- The turning base of a desktop robot arm: joins a servo's cross-shaped horn to the turret's upright plates.
- Datum: the servo's axis; x is fore and aft, rear positive.
- The horn lies on top, its 7 mm hub passing down through this part. Long arms lie across, each with a 2 mm pointed screw 11.5 mm out. Short arms lie fore and aft, each drilled for an M2 screw 6.5 mm out.
- Side plates: inner faces 24 mm left and 21.7 mm right. Each has slots 3.2 mm high, 15.2 mm long at x = −14.5 and 10.2 mm long at x = 17.
- End plates: inner faces at x = ±24.
- Loads: 0.108 N m of drive torque; 0.11 N m of tipping moment fore and aft.
- Five a year, used indoors.

Two loads pass through this plate, and different screws take them. The drive torque goes through the pointed screws in the horn's long arms: 0.108 N m / 23 mm = 4.7 N each, in 2.1 mm holes. The tipping moment would peel the horn off, so two M2 screws through the short arms hold the two together, with about 0.11 N m / 13 mm = 8.5 N on the one that is pulled. Their holes are tapped in the plate, which saves nuts underneath. Both are cut at 1.6 mm, the tapping size for M2: at 2 mm, the full diameter of the thread, a tap finds nothing to cut and the screws don't hold.

The plate is laser-cut 3 mm acrylic, which suits the slots. Its body measures 47.8 × 45.7 mm: it fills the space between the sides and leaves 0.1 mm at each end plate. Four tabs, two 15 mm and two 10 mm long, reach through the sides. Their ends are chamfered by 0.5 mm to find the slots. A 7.1 mm hole centres the horn's hub.

CAD program (CadQuery, mm):

```python
"""Turret floor."""

import cadquery as cq

T = 3  # acrylic sheet; set it to the sheet's measured thickness, and tabs and body follow
PLAY = 0.2  # of a tab in its slot
SIDE_PLAY = 0.1  # between the plates of the arm, whose layers set the turret's width
LEAD_IN = 0.5  # chamfer on the end of a tab
SERVO_W = 12.4
EAR_T = 2.5
LEVER_Z = 11.5  # the face of a driven plate that looks at the servo
HUB_D = 7
HORN_SCREW_R = 11.5
M2_TAP = 1.6  # an M2 thread is tapped in it
STUB_SCREWS = ((-6.5, 0), (6.5, 0))  # fore and aft through the cross horn's short arms: they take the arm's tipping moment
HORN_SCREW_HOLE = 2.1
HUB_HOLE = HUB_D + 0.1
END_X = 25.5
FLOOR_TABS = ((-14.5, 15), (17, 10))  # middle, length
MOUNT_Y = SERVO_W / 2 + PLAY / 2
RIM = T - SIDE_PLAY
GRIP_W = 2 * (MOUNT_Y + T + RIM)
LEFT_Y = -27
CRANK_Y = LEFT_Y - EAR_T + LEVER_Z
ELBOW_ROD_Y = CRANK_Y + T + SIDE_PLAY
LEFT_FOREARM_Y = ELBOW_ROD_Y + T + SIDE_PLAY
LEFT_BAR_Y = LEFT_FOREARM_Y + T + SIDE_PLAY
RIGHT_BAR_Y = LEFT_BAR_Y + GRIP_W - T
RIGHT_Y = RIGHT_BAR_Y + LEVER_Z - EAR_T
TURRET_Y, TURRET_GAP = (LEFT_Y + T + RIGHT_Y) / 2, RIGHT_Y - LEFT_Y - T


def tab(length, at, out):
    """A tab that stands one sheet thickness out from an edge, toward +y (out = 1) or -y (out = -1)."""
    half = length / 2
    points = [(-half, -1), (-half, T - LEAD_IN), (LEAD_IN - half, T), (half - LEAD_IN, T), (half, T - LEAD_IN), (half, -1)]
    return cq.Workplane("XY").center(*at).polyline([(x, out * y) for x, y in points]).close().extrude(T)


floor = cq.Workplane("XY").center(0, TURRET_Y).rect(2 * END_X - T - PLAY, TURRET_GAP).extrude(T)
for x, length in FLOOR_TABS:
    floor = floor.union(tab(length, (x, LEFT_Y + T), -1))
    floor = floor.union(tab(length, (x, RIGHT_Y), 1))

floor = (
    floor.faces(">Z").workplane(origin=(0, 0, 0)).tag("top")
    .hole(HUB_HOLE)
    .workplaneFromTagged("top")
    .pushPoints([(0, HORN_SCREW_R), (0, -HORN_SCREW_R)])
    .hole(HORN_SCREW_HOLE)
    .workplaneFromTagged("top")
    .pushPoints(STUB_SCREWS)
    .hole(M2_TAP)  # tapped M2
)

result = floor
```
